- Fixed middle of a solar roof on a small boat. It carries the panel and the hinges of two folding wings.
- Datum: hull centre; x across, y aft.
- Panel above: 280 x 340 mm, centred at y = 5. M3 screws at x = ±133, y = -157 and 167. Its lead leaves downward through a boss 8 mm across at (-122, -161).
- Hinge lines at x = ±184, with hinges at y = -147, 0 and 147. Each is held by a 3.6 mm cable tie that passes down 15 and 34 mm inboard of the line.
- The wings begin 0.5 mm outboard of the hinge lines.
- Below: three supporting channels, 14 mm wide, at the hinges' y positions, and two hook tapes, 20 x 206 mm, at y = ±171.
- A gust loads one side's hinges with 9 N, up or down.
- Full sun and rain; every gram counts. 20 a year.

Everything that meets this part is flat, so it is one sheet with no bends, cut on a router, as a laser chars polycarbonate. I choose 1.5 mm polycarbonate, because acrylic would tend to crack at the tie holes. It must be a UV-protected grade: the plain sheet yellows and turns brittle in full sun.

The sheet is 367 x 352 mm. Its sides stop 0.5 mm short of each hinge line, which leaves a 1 mm gap to the wings. Twelve 4.2 mm holes take the ties, four of 3.4 mm take the panel's screws, and one of 9 mm lets the lead's boss through.

Under the panel the sheet does little, so two windows of 200 x 120 mm come out. They save 2 x 200 x 120 x 1.5 mm³, about 86 g. They lie between the channels: the web between them is 27 mm wide over a 14 mm channel, and the outer webs cover the other two. The hinge loads therefore pass straight from tie to channel and never cross a window.

The model, in CadQuery:

```python
"""Deck."""

import cadquery as cq

SIDES = -1, 1  # the bow points toward -y
SHEET_T = 1.5
ROOF_L = 360
ROOF_R = 2
DECK_SETBACK = 8  # of its front edge, behind the wings'
HINGE_X = 184
HINGE_YS = (-147, 0, 147)
HINGE_GAP = 0.5
TIE_AT = (15, 34)
TIE_HOLE = 4.2
DECK_WINDOW, BAY_Y = (200, 120), HINGE_YS[-1] / 2  # under the panel
PANEL_Y = 5
PANEL_HOLES = [(x, PANEL_Y + y) for x in (-133, 133) for y in (-162, 162)]
LEAD_HOLE = 9
LEAD_AT = (-122, -161)
CLEAR = 3.4

windows = (
    cq.Workplane("XY")
    .pushPoints([(0, e * BAY_Y) for e in SIDES])
    .rect(*DECK_WINDOW)
    .extrude(SHEET_T)
    .edges("|Z")
    .fillet(8)
)

deck = (
    cq.Workplane("XY")
    .center(0, DECK_SETBACK / 2)
    .rect(2 * (HINGE_X - HINGE_GAP), ROOF_L - DECK_SETBACK)
    .extrude(SHEET_T)
    .edges("|Z")
    .fillet(ROOF_R)
    .cut(windows)
    .faces(">Z")
    .workplane(origin=(0, 0, SHEET_T))
    .pushPoints([(s * (HINGE_X - x), y) for s in SIDES for x in TIE_AT for y in HINGE_YS])
    .hole(TIE_HOLE)
    .pushPoints(PANEL_HOLES)
    .hole(CLEAR)
    .pushPoints([LEAD_AT])
    .hole(LEAD_HOLE)
)

result = deck
```
